A pin is wanted for the main joint of a pocket corkscrew, where the lever turns on the handle. It passes through a bush 7.58 mm long and through the lever's two ears, one outside each end of the bush. Each ear has a flat round dish, 8.2 mm across, whose floor lies 4.55 mm from the mid-plane and leaves 0.8 mm of metal. Holes will be made to suit the pin.

It must hold the ears on the bush with a light drag that is set on each tool at assembly. At proof the ears load it with 550 N, square to its length. The whole tool may be 15 mm thick. Its ends are the most visible metal on the outside, are handled all day and get wet. 200,000 a year.

The drag is set by how far the pin is riveted, so it is a plain pin with one formed head and a tail spun over the far ear; shoulders would fix the length and take that adjustment away.

A 3 mm shank shears at 550/(2 × 7.07) = 39 MPa. It bears on the 0.8 mm left in each ear with 550/(2 × 3 × 0.8) = 115 MPa. Stainless 304 carries both, spins over cold and keeps its shine.

The heads are 6.2 mm across, well inside the 8.2 mm dish, so they sit flat and press on a broad ring of the ear. They are domed to 1.6 mm, with a 0.3 mm straight edge, and leave nothing sharp for the hand. Over both heads the pin measures 12.3 mm, inside the 15 mm allowed. Cold heading makes it from wire in one piece.

The part in OpenSCAD (millimetres):

```openscad
// Lever rivet.

$fn = 96;

LEVER_HEAD = [6.2, 1.6];
RIVET_D = 3;
HEAD_EDGE = 0.3;
BUSH_HEAD = 1;
SHEET = 1.2;
GAP = 3.1;
FRAME_HALF = GAP / 2 + SHEET;
DISH = 0.4;
LEVER_HALF = FRAME_HALF + BUSH_HEAD + SHEET;
DOME_STEPS = 24;

// As set: a head that bears at z = seat, and its like on the far side.
module domed_rivet(d, seat, across, high) {
    rise = high - HEAD_EDGE;
    dome_r = (pow(across / 2, 2) + pow(rise, 2)) / (2 * rise);
    half_angle = 2 * atan2(rise, across / 2);  // from the axis to the dome's rim
    head = [
        [d / 2, seat],
        [across / 2, seat],
        for (i = [DOME_STEPS:-1:0])
            let (a = half_angle * i / DOME_STEPS)
            [dome_r * sin(a), seat + high - dome_r * (1 - cos(a))]
    ];
    far_head = [for (i = [len(head) - 1:-1:0]) [head[i][0], -head[i][1]]];

    rotate_extrude()
        polygon(concat(head, far_head));
}

domed_rivet(RIVET_D, LEVER_HALF - DISH, LEVER_HEAD[0], LEVER_HEAD[1]);
```
